The tail of a towing vehicle needs a closing panel that also carries its floor sensors. Datum: centre line, the panel's outer face, heights from the floor.

- Two side plates behind it: M4 screws at x ±84, heights 92 and 140.
- A step box bolts through it to those plates: M6 at x ±84, heights 36 and 70. The panel is clamped between.
- Scanner bracket outside: M4 at x ±31, heights 118 and 136.
- Two 22 mm switches, within reach from behind the vehicle.
- Leads at x ±54, height 146, and x ±36, height 61. Their plugs, 9 mm square, go through first; a slit grommet for a 14 mm hole then closes round each lead.
- Magnetic tape sensor, read 20 to 30 mm above the floor: M4 at x ±60, 66 mm inside.
- Radio tag reader, 64 × 40 mm, looking down: M4 at x ±24, 108 mm inside.
- Castors swing to 108 mm from the centre line. The deck's underside is 165 high.
- 100 a year.

The tape sensor settles the material: steel under it would disturb the magnetic field, and aluminium does not. With 3 mm of 5052, bent once, the panel turns into a floor 135 mm deep. Its top is 23 mm above the ground, where the sensor reads well.

The tag reader works by radio and cannot see through any metal. The floor has a 34 mm wide window under it, which runs out to the edge. A closed hole would be a ring of metal around the reader's field and would damp it.

The panel is 206 mm wide, 5 mm clear of the castors on each side, and ends 0.5 mm below the deck. The switches sit at x ±57, 102 high, above the step box. The bracket's holes are 5.4 mm for press-in nuts, because 3 mm of aluminium holds an M4 thread poorly. All other screws pass through clearance holes.

The part in OpenSCAD (millimetres):

```openscad
// Rear panel.

$fn = 96;
eps = 0.01;

CLEARANCE_4 = 4.5;
CLEARANCE_6 = 6.6;
CLINCH_4 = 5.4; // hole
PANEL_HOLE = 22.3; // IEC 60947-5-1
FLOOR_Z = 20;
TOP_Z = 165;
TAIL_X = 103;
PANEL_T = 3;
CHEEK_SCREW = 19;
TAIL_SCREWS_Z = [92, 140];
LEAD_HOLE = 14;
APRON_LOW = 42;
APRON_TOP = 80;
APRON_SCREWS = [for (side = [-1, 1], z = [36, 70]) [side * (TAIL_X - CHEEK_SCREW), z]]; // through the tail cheeks
APRON_LEAD = 36;
APRON_LEAD_Z = (APRON_LOW + APRON_TOP) / 2;
HANGER_SCREWS = [for (x = [-31, 31], z = [118, 136]) [x, z]];
// both leads of a scanner stay above its window
SCANNER_LEAD = 54;
TAIL_LEAD_Z = 146;
REAR_LIP = 135;
LIP_R = 6;
TAPE_SCREWS = 120;
TAPE_REAR = 66;
TAG_READER_Y = 40;
TAG_SCREWS = 48;
TAG_IN = 108;
TAG_WINDOW = 34;
TAG_WINDOW_R = 4;
MAIN_SWITCH_AT = [57, 102];
RELEASE_SWITCH_AT = [-57, 102];

REAR_FLOOR_SCREWS = [
    for (side = [-1, 1]) [side * TAPE_SCREWS / 2, TAPE_REAR],
    for (side = [-1, 1]) [side * TAG_SCREWS / 2, TAG_IN]
];

function arc(centre, r, from, to, steps = 24) =
    [for (i = [0:steps]) let (a = from + (to - from) * i / steps) centre + r * [cos(a), sin(a)]];

// The section of a sheet that is bent to an inner radius of t, with its outer corner at the origin.
module bent(t, length, height) {
    centre = [2 * t, 2 * t];
    polygon(concat(
        [[0, height]],
        arc(centre, 2 * t, 180, 270),
        [[length, 0], [length, t]],
        arc(centre, t, 270, 180),
        [[t, height]]
    ));
}

// The outline from above, with rounded corners at the lip.
module outline(half, lip, r) {
    hull() {
        translate([-half, -1])
            square([2 * half, 1 + lip - r]);
        for (side = [-1, 1])
            translate([side * (half - r), lip - r])
                circle(r);
    }
}

// Holes through the upright face, at points in x and z.
module panel_holes(d, points) {
    for (p = points)
        translate([p[0], PANEL_T + eps, p[1]])
            rotate([90, 0, 0])
                cylinder(d = d, h = PANEL_T + 2 * eps);
}

// Aluminium, so that the tape sensor on its floor reads through it. The outer face lies on y = 0.
difference() {
    intersection() {
        translate([0, 0, FLOOR_Z])
            rotate([90, 0, 90])
                linear_extrude(2 * TAIL_X + 2, center = true)
                    bent(PANEL_T, REAR_LIP + 1, TOP_Z - 0.5 - FLOOR_Z);
        translate([0, 0, FLOOR_Z - 1])
            linear_extrude(TOP_Z - FLOOR_Z + 2)
                outline(TAIL_X, REAR_LIP, LIP_R);
    }

    // controls
    panel_holes(PANEL_HOLE, [MAIN_SWITCH_AT, RELEASE_SWITCH_AT]);

    // leads
    panel_holes(LEAD_HOLE, [for (side = [-1, 1]) [side * SCANNER_LEAD, TAIL_LEAD_Z]]);
    panel_holes(LEAD_HOLE, [for (side = [-1, 1]) [side * APRON_LEAD, APRON_LEAD_Z]]);

    // screws
    panel_holes(CLEARANCE_6, APRON_SCREWS);
    panel_holes(CLEARANCE_4, [for (side = [-1, 1], z = TAIL_SCREWS_Z) [side * (TAIL_X - CHEEK_SCREW), z]]);
    panel_holes(CLINCH_4, HANGER_SCREWS);
    for (p = REAR_FLOOR_SCREWS)
        translate([p[0], p[1], FLOOR_Z - eps])
            cylinder(d = CLEARANCE_4, h = PANEL_T + 2 * eps);

    // the tag reader can't read through metal; open to the edge, so that no closed ring damps its field
    translate([0, REAR_LIP, FLOOR_Z - eps])
        linear_extrude(PANEL_T + 2 * eps)
            offset(TAG_WINDOW_R)
                offset(delta = -TAG_WINDOW_R)
                    square([TAG_WINDOW, 2 * (REAR_LIP - TAG_IN) + TAG_READER_Y], center = true);
}
```
